- Foot plate of a 17 kg conical lamp tower on a robot; 100 a year, indoors, ultraviolet inside.
- Datum: underside's centre; y rearward, bearings from the front, mm.
- Posts below: M8, radius 190, at 45°, 135°, 225°, 315°; 290 N each from a push on the tower.
- Skin: inside radius 243.5, leaning in 1 in 10. M4 screws enter 5.5 up, at the posts' bearings and 2.4° either side of 0°, 90°, 180°, 270°.
- Eight ribs from 22.5°, every 45°: M4 at radii 217 and 229.
- Eight lamp units from 0°, every 45°: M4 from below, ±6 beside radius 172.
- Two 120 mm fans at (±92, 0), M4 on a 105 square, blowing up.
- Connector 66 × 24 at y = 151.5, M4 at x ±38.
- Camera unit, 100 × 28, hangs through at y = −214.5; M3 at (±45.5, −192).
- Small units: M4 at (±36, 105), (62, 130), (0, ±41).

The skin's screws decide the thickness. They enter the rim sideways, so the plate must be thick enough to hold an M4 thread in its edge. At 9.53 mm the slanting hole keeps about 2 mm of metal above and below. A thin floor would need a round flange with a lean, which a press brake cannot fold.

The thickness also suits the posts: an M8 countersunk head goes 4.5 mm deep and leaves 5 mm under it. So the upper face stays flat round the posts.

The plate is aluminium 6061, laser-cut, then drilled, countersunk and tapped from above. The rim is milled to the 1 in 10 lean, so the skin lies on it over its full height, and only then are the twelve blind holes tapped from outside. They are drilled 12 mm deep and threaded for 10 mm; the skin's M4 × 10 screws reach only 8.5 mm in. The two beside 0° set the depth: the drill's point stops 0.8 mm short of the camera's opening, and at 13 mm it would come 0.2 mm through.

The fan openings are 114 mm, which leaves a rim for the 120 mm frames. Connector and camera pass through openings of their own.

The model, in FreeCAD:

```python
"""Tower floor."""

import math

import FreeCAD as App
import Part
from FreeCAD import Vector

SKIN_T = 1.52
RING_T = 9.53
CLEAR = {2: 2.4, 3: 3.4, 4: 4.5, 5: 5.5, 6: 6.6, 8: 9, 10: 11}
CORE = {3: 2.5, 4: 3.3, 5: 4.2, 6: 5, 8: 6.8}  # tap drills
SIDES = (1, -1)  # left, right
POST_R = 190
POST_BEARINGS = (45, 135, 225, 315)
DOCK = (66, 24)
DOCK_Y = 151.5
DOCK_SCREW_X = 38
CONE_R = 245
TAPER = 0.1
LEAN = math.degrees(math.atan(TAPER))
COS = math.cos(math.atan(TAPER))
RIM_TAP = (4, 10, 12)  # thread, its length, depth drilled: at 13 the point would come through into the camera's opening
PANEL_SCREWS = ((5.5, 2.4), (1181, 3.1))  # height, and the bearing of a pair's screws from their seam
LAMP_BEARINGS = [45 * k for k in range(8)]
RIB_BEARINGS = [b + 22.5 for b in LAMP_BEARINGS]
TROUGH_FOOT_SCREW = (6, 172)
RIB_FOOT_SCREWS = (217, 229)
FAN = 120
FAN_X = 92
FAN_PITCH = 105
JUNCTION_Y, JUNCTION_SCREW_X, EARTH_SCREW = 105, 36, Vector(62, 130, 0)
CAMERA_HUB_SCREWS = [Vector(0, s * 41, 0) for s in SIDES]
CAMERA_WELL = (104, 29, -214.5)
BLOCK_SCREW_Y = -192
MODULE_EAR_X = 45.5


def polar(r, bearing, z=0.0):
    return Vector(r * math.sin(math.radians(bearing)), -r * math.cos(math.radians(bearing)), z)


def turned(bearing):
    return App.Placement(Vector(0, 0, 0), App.Rotation(Vector(0, 0, 1), bearing))


def cone_r(z, depth=0.0):
    """Radius at that height of the cone that lies so deep under the tower's skin."""
    return CONE_R - TAPER * z - depth / COS


def on_cone(z, bearing=0.0, depth=0.0):
    """A place on that cone: z points out of it, y up its slope."""
    return turned(bearing) * App.Placement(Vector(0, -cone_r(z, depth), z), App.Rotation(Vector(1, 0, 0), 90 - LEAN))


def holes(places, d):
    """Drills right through the floor at each place."""
    return [Part.makeCylinder(d / 2, RING_T + 2, Vector(p.x, p.y, -1)) for p in places]


def blind_holes(places, d, thread, drilled):
    """Tapped holes: the thread, and under it the tap drill with its point."""
    point = 0.3 * CORE[d]
    # the thread's cylinder starts 1 mm outside the face
    tool = Part.makeCylinder(d / 2, thread + 1, Vector(0, 0, -thread)).multiFuse([
        Part.makeCylinder(CORE[d] / 2, drilled, Vector(0, 0, -drilled)),
        Part.makeCone(0, CORE[d] / 2, point, Vector(0, 0, -drilled - point)),
    ])
    return [tool.transformed(place.toMatrix()) for place in places]


def countersinks(places, d):
    """For ISO 10642 heads."""
    r = 1.12 * d
    return [
        hole.fuse(Part.makeCone(0, r, r, p - Vector(0, 0, r)))
        for hole, p in zip(holes(places, CLEAR[d]), places)
    ]


DOCK_SCREWS = [Vector(s * DOCK_SCREW_X, DOCK_Y, 0) for s in SIDES]
FAN_SCREWS = [Vector(s * FAN_X + a * FAN_PITCH / 2, b * FAN_PITCH / 2, 0) for s in SIDES for a in SIDES for b in SIDES]
TROUGH_FOOT_SCREWS = [turned(b).multVec(Vector(s * TROUGH_FOOT_SCREW[0], -TROUGH_FOOT_SCREW[1], 0)) for b in LAMP_BEARINGS for s in SIDES]
RIB_FEET = [polar(r, b) for b in RIB_BEARINGS for r in RIB_FOOT_SCREWS]
FLOOR_THREADS = FAN_SCREWS + RIB_FEET + [Vector(s * JUNCTION_SCREW_X, JUNCTION_Y, 0) for s in SIDES] + [EARTH_SCREW] + CAMERA_HUB_SCREWS + DOCK_SCREWS
BLOCK_SCREWS = [Vector(s * MODULE_EAR_X, BLOCK_SCREW_Y, 0) for s in SIDES]


def panel_screws(z, pair):
    """A quarter panel's three screws at one height: one in the middle, one beside each seam."""
    return [on_cone(z, b) for b in (pair - 45, 0, 45 - pair)]


def rim_holes(row):
    """The twelve tapped holes in a ring's rim, from its outer face."""
    inward = App.Placement(Vector(0, 0, -SKIN_T), App.Rotation())
    return [turned(b) * place * inward for b in POST_BEARINGS for place in panel_screws(*row)]


def rounded_opening(width, depth, y, r):
    """A cut-out through the floor, with rounded corners."""
    box = Part.makeBox(width, depth, RING_T + 2, Vector(-width / 2, y - depth / 2, -1))
    return box.makeFillet(r, [e for e in box.Edges if e.BoundBox.ZLength > RING_T])


def dock_way():
    """The cut-out for either half of the tower's connector."""
    return rounded_opening(DOCK[0] + 0.8, DOCK[1] + 0.8, DOCK_Y, 3)


floor = Part.makeCone(cone_r(0, SKIN_T), cone_r(RING_T, SKIN_T), RING_T)
cuts = [rounded_opening(*CAMERA_WELL, 3), dock_way()]
cuts += holes([Vector(s * FAN_X, 0, 0) for s in SIDES], FAN - 6)
cuts += countersinks([polar(POST_R, b, RING_T) for b in POST_BEARINGS], 8)
cuts += holes(TROUGH_FOOT_SCREWS, CLEAR[4])
cuts += holes(FLOOR_THREADS, 4)
cuts += holes(BLOCK_SCREWS, 3)
cuts += blind_holes(rim_holes(PANEL_SCREWS[0]), *RIM_TAP)

result = floor.cut(cuts)
Part.show(result)
```
